- This plate joins a tiny gearbox to its motor and carries the gears' pins.
- Datum: the motor's axis and front face.
- Motor: a 4 mm boss on the axis; M1.6 threads at (0, ±4.5) for countersunk screws with 2.4 mm heads.
- Two steel gear pins, 1.0 mm, stand at (3.90, ±2.25) and must hold firmly here. The gears mesh at module 0.25, so their places matter to a few hundredths.
- Two brass posts with 1.5 mm tenons, at (-3, ±4), carry the other plates. Nothing may stand out towards the motor.
- The first gear's hub begins 0.9 mm above the motor's face. Its wheel, 7.05 mm across on the pin at (3.90, 2.25), begins at 1.1 mm and passes over a screw.
- Room: x from -5.5 to 7.8, y within ±6.3.
- Torque to the motor: 23.5 N mm. Yearly need: 100,000.

Everything happens within 0.9 mm of height, so this is a flat stamping: 0.8 mm brass C260, which leaves the first gear 0.1 mm to run. The blank is 10.6 x 12 mm with 2 mm corners, shifted 0.3 mm towards the gear pins.

The pins' holes are 0.985 mm H7 for a press fit on 1.0 mm pins. Both are shaved in one setting and held to a position zone of 0.04 mm, because they set the gears' centres. The 4.05 mm centre hole locates the plate on the motor's boss.

The motor screws' holes are 1.7 mm, countersunk to 2.4, so the heads stay low enough for the wheel to pass. The posts' holes are countersunk to 2.1 mm on the other face; the tenons are staked into them and end flush with the motor. The two screws, 9 mm apart, carry the torque with 23.5 / 9 = 2.6 N each.

The part in build123d (millimetres):

```python
"""Rear plate."""

from math import cos, radians, sin
from build123d import *

FIT = 0.05
PLAY = 0.1
MOTOR_BOSS = 4
MOTOR_PITCH = 9
MOTOR_SCREW = 1.6
MOTOR_SCREW_HEAD = 2.4
MODULE = 0.25
PINION_Z = 9
WHEEL_Z = 27
PLATE_T, PLATE_W, PLATE_H, PLATE_OFFSET, PLATE_R = 0.8, 10.6, 12, 0.3, 2
TENON_D = 1.5
SINK_D = 2.1
PIN_SEAT = 0.985
POSTS = [(-3, 4), (-3, -4)]
MOTOR_SCREWS = [(0, MOTOR_PITCH / 2), (0, -MOTOR_PITCH / 2)]
CENTRES, PIN_ANGLES = MODULE * (PINION_Z + WHEEL_Z) / 2, (30, -30)  # axis and pins form an even triangle
GEAR_PINS = [(CENTRES * cos(radians(a)), CENTRES * sin(radians(a))) for a in PIN_ANGLES]
REAR_HOLES = [(MOTOR_BOSS + FIT, [(0, 0)]), (MOTOR_SCREW + PLAY, MOTOR_SCREWS), (TENON_D, POSTS), (PIN_SEAT, GEAR_PINS)]


def plate(holes):
    with BuildPart() as part:
        with BuildSketch():
            with Locations((PLATE_OFFSET, 0)):
                RectangleRounded(PLATE_W, PLATE_H, PLATE_R)
            for d, places in holes:
                with Locations(places):
                    Circle(d / 2, mode=Mode.SUBTRACT)
        extrude(amount=PLATE_T)
    return part.part


with BuildPart() as rear:
    add(plate(REAR_HOLES))
    with Locations([Location(p, (180, 0, 0)) for p in POSTS]):
        CounterSinkHole(TENON_D / 2, SINK_D / 2, PLATE_T, 90)
    with Locations([(x, y, PLATE_T) for x, y in MOTOR_SCREWS]):  # sunk heads, which the first wheel passes
        CounterSinkHole((MOTOR_SCREW + PLAY) / 2, MOTOR_SCREW_HEAD / 2, PLATE_T, 90)

result = rear.part
```
